Locks a drone arm's folding hinge straight, by hand.

- Datum: the hinge axis, with distances measured outward along the arm.
- The hinge's two half-round shells form a round with two cones: 42.4 mm across at 15 mm, falling to 41 at 18; and 39.6 at 39 mm, falling to 38.2 at 42. Between them it tapers evenly. These are the sizes of the cradle, the shell on the body's side. The arm's half shell is 0.4 mm smaller in diameter, so that the piece first squeezes the cradle onto the arm's barrel, which lies inside it.
- Beyond lies a male thread, 38 x 3 mm, from 46.5 to 56 mm, and then the 30 mm arm tube.
- The hinge's knuckle ends at 11.6 mm; the piece mustn't touch it.
- To fold, the piece unscrews and slides 45 mm out along the tube. It never leaves the arm.
- A hose passes 38 mm below the arm's axis.
- The joint carries 44 N m of bending at worst, shared with the hinge.
- Wet gloves, grit, pesticide. The maker's moulds can't unscrew a thread.
- 3,600 a year.

Two cones on the hinge ask for two matching cones in the bore, 24 mm apart. If they took all the bending, each would carry 44,000 / 24 = 1.8 kN, so the wall has to be a closed ring. I mould it in PA6-GF30, 55 mm long and 47.5 mm across.

Between the cones the bore is about 0.5 mm larger in diameter than the cradle, and 0.9 mm larger than the half shell, so the sleeve bears only where it should. Seated, its mouth is at 14 mm, 2.4 mm short of the knuckle. On this slope that takes up 1.1 mm on the diameter. Closing on the smaller half shell can use 0.4 mm of it, which leaves 0.7 mm for wear and tolerance.

The cones are moulded to size. The thread is cut afterwards, since the mould can't unscrew. Its 3 mm pitch is coarse enough to live with grit, and about three turns engage.

Twenty-four shallow flutes give a wet glove its grip. The outer end narrows to a 30.6 mm bore that guides the sleeve along the tube when it is run back.

CAD program (CadQuery, mm):

```python
"""Lock sleeve. z = 0 is its mouth, 14 mm out from the hinge axis when seated; z runs outward along the arm."""

import math

import cadquery as cq

FORK_FRONT = 11
CRADLE_END, BARREL_END = 42, 56
LOCK_THREAD = 38
LOCK_PITCH = 3
CRADLE_D = 41
SLEEVE_PLAY = 0.5
WEDGE_RISE, WEDGE_RUN = 1.4, 3
MOUTH_WEDGE, TIP_WEDGE = ([(d + WEDGE_RISE, x - WEDGE_RUN), (d, x)] for d, x in ((CRADLE_D, FORK_FRONT + 7), (LOCK_THREAD + 0.2, CRADLE_END)))
SLEEVE_FROM, SLEEVE_LENGTH, SLEEVE_D = 14, 55, 47.5  # its mouth stands 2.4 off the knuckle: 1.1 on the cones' diameter, to close on the smaller half shell and for tolerance and wear
SLEEVE_THREAD = (CRADLE_END - SLEEVE_FROM, BARREL_END - SLEEVE_FROM + 2.5)  # from its mouth
TUBE_D = 30


def fluted(d, count, flute_d, depth, z):
    """A circle with round flutes for the fingers."""
    r, flute_r = d / 2, flute_d / 2
    centre = r + flute_r - depth
    half = math.degrees(math.acos((r**2 + centre**2 - flute_r**2) / (2 * r * centre)))
    step = 360 / count

    def polar(radius, angle):
        return radius * math.cos(math.radians(angle)), radius * math.sin(math.radians(angle))

    wire = cq.Workplane("XY", origin=(0, 0, z)).moveTo(*polar(r, step / 2 - half))
    for i in range(count):
        a = (i + 0.5) * step
        wire = wire.threePointArc(polar(r - depth, a), polar(r, a + half))
        wire = wire.threePointArc(polar(r, a + step / 2), polar(r, a + step - half))
    return wire.close().val()


def spin(profile):
    """Revolves (diameter, distance along the axis) pairs about Z."""
    return cq.Workplane("XZ").polyline([(d / 2, h) for d, h in profile]).close().revolve(360, (0, 0), (0, 1))


def minor(thread, pitch):
    return round(thread - 1.08 * pitch, 1)


def seat_cone(wedge, *diameters):
    """Points of the sleeve's bore that lie on one of the two cones."""
    (wide, start), (narrow, end) = wedge
    return [(d + 0.04, start - SLEEVE_FROM + (end - start) * (wide - d) / (wide - narrow)) for d in diameters]


def lock_sleeve_moulding():
    """Its cones wedge the cradle onto the barrel, and then close on the half shell."""
    bore = minor(LOCK_THREAD, LOCK_PITCH)
    cones = seat_cone(MOUTH_WEDGE, MOUTH_WEDGE[0][0], CRADLE_D + SLEEVE_PLAY) + seat_cone(TIP_WEDGE, TIP_WEDGE[0][0] + SLEEVE_PLAY, bore + 0.3)
    body = spin([(0, 0), (SLEEVE_D, 0), (SLEEVE_D - 0.1, 3), (SLEEVE_D - 1.5, 3), (SLEEVE_D - 2.7, 34), (43.4, 42), (42.4, 44.5), (41.2, 44.5), (39.8, 49), (35, SLEEVE_LENGTH), (0, SLEEVE_LENGTH)])
    grip = cq.Solid.makeLoft([fluted(SLEEVE_D - 0.2, 24, 5, 0.6, 3), fluted(SLEEVE_D - 1.3, 24, 5.6, 0.65, 32)], True)
    hollow = spin([(0, 0), (cones[0][0] + 0.8, 0), *cones, (bore - 0.1, 48), (TUBE_D + 1, 51), (TUBE_D + 0.6, SLEEVE_LENGTH), (0, SLEEVE_LENGTH)])
    return body.union(cq.Workplane(obj=grip)).cut(hollow)


thread = LOCK_THREAD
length = SLEEVE_THREAD[1]

result = lock_sleeve_moulding().cut(cq.Workplane("XY").circle(thread / 2).extrude(length))
```
